Between the dust bin and the lid of a robot vacuum cleaner a gap of 2 mm has to be made airtight against 3,300 Pa. Under the gap lie two pieces at one level: the bin's rim, 1.1 mm wide, and a lift-out filter frame that starts 1.35 mm from the bin's outer edge. Air must not pass between them either. Above is the lid's wall, 2.3 mm wide. The outline is 226 mm wide at the front, flares to 249 mm from 34.7 mm behind the front edge on, at 35 degrees to that edge, and ends in an arc of 172 mm radius centred 76 mm ahead of the front edge. A latch pocket, 54 mm wide at its front and 59 mm at the rear, cuts in from the rear to 69 mm behind the front edge. The seal has to come out with the frame and survive dust and frequent opening. 100,000 a year are needed.

One soft ring can close both leaks if it is wide enough to bridge the joint. I cut it 3 mm wide, from 0.1 to 3.1 mm inside the bin's edge. It then covers the rim, the 0.25 mm gap and 1.75 mm of the filter frame. It is stuck to the frame only, so it lifts out with it and merely rests on the rim.

Soft closed-cell foam 3 mm thick is squeezed to 2 mm, by a third. That takes up the unevenness of three moulded pieces and still needs little force to shut the lid. Open-cell foam won't do: squeezed so little, it still lets air through.

The ring goes round the front of the latch pocket, so the pocket stays outside the sealed space. The shape is flat and has one thickness, so it is cut from foam sheet on a steel-rule die; a moulded rubber ring would be stiffer and need a groove.

The model, in build123d:

```python
"""Lid gasket. Stuck on the filter frame, it covers the gap to the bin's rim and seals both to the lid.

The origin is the centre of the rear arc, 76 ahead of the bin's front edge, at the level of the rim; y points to the rear and z up. The gasket is drawn unsqueezed."""

import math
from build123d import *

DRAFT = 0.6
REAR_R = 172
BAY_Y = 76
BAY_X = 113
FLARE = ((110, 108.6), 35)
GASKET = 3
LATCH_POCKET = (29, 144)


def tan(angle):
    return math.tan(math.radians(angle))


def polar(r, angle, about=(0, 0)):
    return about[0] + r * math.cos(math.radians(angle)), about[1] + r * math.sin(math.radians(angle))


def discs(d, *points):
    with BuildSketch() as sketch:
        with Locations(*(points or [(0, 0)])):
            Circle(d / 2)
    return sketch.sketch


def outline(*points):
    """A closed outline through points; a pair of points is an arc through the first to the second."""
    edges, last = [], points[0]
    for point in (*points[1:], points[0]):
        if isinstance(point[0], tuple):
            edges.append(Edge.make_three_point_arc(last, *point))
            last = point[1]
        elif math.dist(last, point) > 1e-6:
            edges.append(Edge.make_line(last, point))
            last = point
    with BuildSketch() as sketch:
        add(Face(Wire(edges)))
    return sketch.sketch


def wrap(*circles):
    """The outline of a band drawn anticlockwise round circles (x, y, r); r = 0 is a corner."""
    runs = []
    for a, b in zip(circles, (*circles[1:], circles[0])):
        out = math.degrees(math.atan2(b[1] - a[1], b[0] - a[0]) - math.acos((a[2] - b[2]) / math.dist(a[:2], b[:2])))
        runs.append((a, b, out))
    points = [polar(circles[0][2], runs[0][2], circles[0])]
    for (_, b, out), (_, _, on) in zip(runs, (*runs[1:], runs[0])):
        points.append(polar(b[2], out, b))
        if b[2]:
            points.append((polar(b[2], out + (on - out) % 360 / 2, b), polar(b[2], on, b)))
    return outline(*points)


def prism(sketch, z0, z1, lean=DRAFT, on=Plane.XY):
    """The sketch, true to size at z0, drawn to z1 and narrowing by the draft angle on the way."""
    way = (0, 0, math.copysign(1, z1 - z0))
    with BuildPart() as tool:
        extrude(Pos(0, 0, z0) * sketch, amount=abs(z1 - z0), dir=way)
    solids = tool.solids()
    if lean:
        solids = [s.draft([f for f in s.faces() if abs(f.normal_at().Z) < 0.5], Plane((0, 0, z0), z_dir=way), lean) for s in solids]
    return Part([on.location * s for s in solids])


def pad(sketch, z0, z1, lean=DRAFT, on=Plane.XY):
    add(prism(sketch, z0, z1, lean, on))


def bay_plan(half, gap=0):
    """The bin's bay, so wide to each side; gap moves its front and its flared corners back."""
    (x, y), angle = FLARE
    flare = lambda at: (at, y + (at - x) * tan(angle) + gap / math.cos(math.radians(angle)))
    side = [(half, BAY_Y + gap), flare(half), flare(140), (140, 200)]
    return outline(*side, *[(-a, b) for a, b in side[::-1]])


BIN_GAP = 0.25


def bin_plan(inset=0):
    return bay_plan(BAY_X - inset, BIN_GAP + inset - 0.25) & discs(2 * (REAR_R - inset))


def latch_pocket(grow):
    half, y = LATCH_POCKET
    return wrap((half - 5, y + 4, 4 + grow), (half + 3 + grow, 180, 0), (-half - 3 - grow, 180, 0), (5 - half, y + 4, 4 + grow))


def dust_plan(inset):
    """The bin's outline without the latch's pocket."""
    return bin_plan(inset) - latch_pocket(inset - 1.2)


with BuildPart() as part:
    pad(dust_plan(0.1) - dust_plan(3.1), 0, GASKET, 0)

result = part.part
```
